A stainless piston slides in a hard anodised aluminium bore, and the two must never touch. Design the guide ring that keeps them apart; there are two on each piston.

The bore is 15 mm. The piston is 14.6 mm in diameter, with a groove 2.5 mm wide and 13 mm at its root for each ring. The ring has to be fitted over the piston's end by hand.

A rack cut in the piston drives a pinion, and at 1 MPa the teeth push the piston sideways with 64 N and also tilt it, so that one ring can take about 80 N. The stroke is 17.6 mm, at 44 mm/s on average. The bore is greased once for life and the air is dry. Sealing is done by separate rings.

We need 8,000 a year.

The ring carries a light side load on grease for life. Acetal slides well on the hard anodised bore, and at 8,000 a year a small injection mould makes it without machining.

The outside is 14.9 mm, which leaves 0.05 mm to the bore on each side. The ring stands 0.15 mm proud of the piston, so even when the piston lies on one side its metal stays 0.15 mm off the bore.

One ring takes up to 80 N on a projected 14.9 x 2.3 mm, about 2.3 MPa, which is low for acetal.

The inside matches the 13 mm groove root. The length is 2.3 mm, with 0.2 mm of end play. A 1 mm slit lets the ring spring open over the piston and close in its groove. It also lets pressure past, which is harmless because other rings seal.

The model, in CadQuery:

```python
"""Wear ring."""

import cadquery as cq

BORE_D = 15
WEAR_D = 14.9
WEAR_W = 2.5
WEAR_ROOT = 13
WEAR_PLAY = 0.2
WEAR_SLIT = 1

ring = (
    cq.Workplane("XY")
    .circle(WEAR_D / 2)
    .circle(WEAR_ROOT / 2)
    .extrude((WEAR_W - WEAR_PLAY) / 2, both=True)
)
slit = cq.Workplane("XY").box(BORE_D, WEAR_SLIT, 2 * WEAR_W, centered=(False, True, True))

result = ring.cut(slit)
```
